Each nozzle of a crop sprayer has a small valve that stops dripping, and this cap closes it; it is screwed off by hand for cleaning. Heights are from the valve body's end face: the body has an outside thread, M22 x 1.5, from 5 to 11 mm below it, a rubber diaphragm 20 mm across and 1 mm thick lies on the face over a chamber 16 mm wide, and on it stands a plunger 12 mm across whose back is 3 mm up and carries a spring 7 mm wide, to be held at 13.5 mm length. Pressure reaches 5.8 bar, the maker's moulds have no unscrewing cores, and 16,000 are needed a year.

The cap does three jobs: it clamps the diaphragm's edge, backs the spring and limits the plunger's lift. Steps inside one moulded bore do all three.

The first step is drawn 0.8 mm above the body's face, where it squeezes the 1 mm diaphragm by a fifth. Nothing hard stops the cap there, so the hand must: from first touch it turns the cap by 0.2 / 1.5 = 0.13 of a turn, about the spacing of two grip ribs. Turned further, the cap crushes the diaphragm and shortens the plunger's lift, so the cleaning instructions must give this turn. The next step stops the plunger after 2 mm of lift, before the diaphragm is overstretched. The floor lies 16.5 mm up, which holds the spring at 13.5 mm. A 1.6 mm hole in the end vents the space behind the diaphragm, which otherwise would act as an air spring.

At 5.8 bar the 16 mm chamber pushes up with 0.58 x 201 = 117 N, little for an M22 thread in glass-filled nylon.

As the mould can't unscrew, the bore is moulded plain and tapped afterwards. The thread runs 10 mm in, two pitches past the body's own, so that the cap seats on the diaphragm and not on the thread's end. Eight ribs outside give wet fingers a grip.

CAD program (CadQuery, mm):

```python
"""Valve cap. Along z, its mouth down; the valve body's end face lies at z = 24.5, not at 0. A hole in the cap's end vents the room behind the diaphragm."""

import math
import cadquery as cq

DRAFT = 1
RIB_DRAFT = 0.6
VALVE_THREAD = 22
VALVE_FACE = 24.5
SPRING_X = (27.5, 41)
FINE_PITCH, VALVE_THREAD_X = 1.5, (13.5, 19.5)


def lean(height, angle=DRAFT):
    return abs(height) * math.tan(math.radians(angle))


VALVE_CAP_MOUTH, VALVE_CAP_THREAD = VALVE_THREAD_X[0] - 1, 10  # tapped two pitches past the body's thread


def tapped_bore(d, mouth, floor, depth):
    """The corners of a cap's moulded bore from its floor out to its mouth, with a fine thread tapped so deep."""
    r, end = (d - FINE_PITCH) / 2, mouth + math.copysign(depth, floor - mouth)
    return [(r, floor)] + ([(r + lean(floor - end, RIB_DRAFT), end), (d / 2, end), (d / 2, mouth)] if depth else [(r + lean(floor - mouth, RIB_DRAFT), mouth)])


tapped = True

seat, room, step, end = VALVE_FACE + 0.8, VALVE_FACE + 5, VALVE_FACE + 7.5, SPRING_X[1] + 2.5
profile = [(13.5, VALVE_CAP_MOUTH), (13.2, SPRING_X[0]), (11, step), (7.2, step), (6.8, end), (0.8, end), (0.8, SPRING_X[1]), (4.1, SPRING_X[1]), (4.3, room), (7.8, room), (8, seat),
           *tapped_bore(VALVE_THREAD, VALVE_CAP_MOUTH, seat, VALVE_CAP_THREAD * tapped)]
part = cq.Workplane("XZ").polyline(profile).close().revolve(360, (0, 0), (0, 1))

ribs = (
    cq.Workplane("XY", origin=(0, 0, VALVE_CAP_MOUTH))
    .polarArray((12.3 + 14.5) / 2, 0, 360, 8)
    .rect(14.5 - 12.3, 2 * 1.2)
    .extrude(SPRING_X[0] - 1 - VALVE_CAP_MOUTH, taper=DRAFT)
)

result = part.union(ribs)
```
